Each of a gel tank's two buffer baths has a platinum wire electrode, 0.3 mm thick, that must lie straight, level and fully covered, with at least 100 mm exposed along the gel's width. The part wanted holds the wire on the bath's flat acrylic floor and keeps its free end from pulling out. The upper bath is 156 mm wide with 14 mm of buffer; the lower is wider, with 12 mm, but a terminal block fills its rear right corner, from 70.5 mm right of the gel's centre. The wire arrives from above near the right-hand end. TBE buffer reaches 55 °C. With two in a tank, 400 are needed a year.

One carrier has to suit both baths, centred on the gel, so the lower bath sets its size: it is the shallower, and its terminal block leaves 70.5 mm to the right of centre, against 78 mm in the upper bath. Reaching 70 mm, the carrier clears the block by 0.5 mm. It is a plain acrylic bar, 140 long, 8 high and 5 thick, milled from sheet. Standing on edge, it has a 140 x 5 face to cement to the floor.

Three 1.5 mm holes run through it at mid-height. The wire enters one 60 mm right of centre, runs along the face and goes back through one 60 mm left. That leaves 120 mm exposed, 4 mm above the floor and 8 mm below the surface of the shallower bath. The third hole, 5 mm further left, takes the wire through once more. Those tight turns anchor the free end without glue or a metal fastener in the buffer.

The wire is laced on the bench, before the bar is cemented in.

CAD program (OpenSCAD, mm):

```openscad
// Electrode carrier.

$fn = 96;

carrier_l = 140;
carrier_h = 8;
carrier_t = 5;
wire_span = 120;
anchor = 5;
eye_d = 1.5;
eps = 0.01;

lacing = [wire_span / 2, -wire_span / 2, -wire_span / 2 - anchor];

// A plain rectangular panel, its lower edge on the x axis.
module slab(width, height, thickness) {
    translate([-width / 2, 0, 0])
        cube([width, height, thickness]);
}

difference() {
    slab(carrier_l, carrier_h, carrier_t);
    for (x = lacing)
        translate([x, carrier_h / 2, -eps])
            cylinder(d = eye_d, h = carrier_t + 2 * eps);
}
```
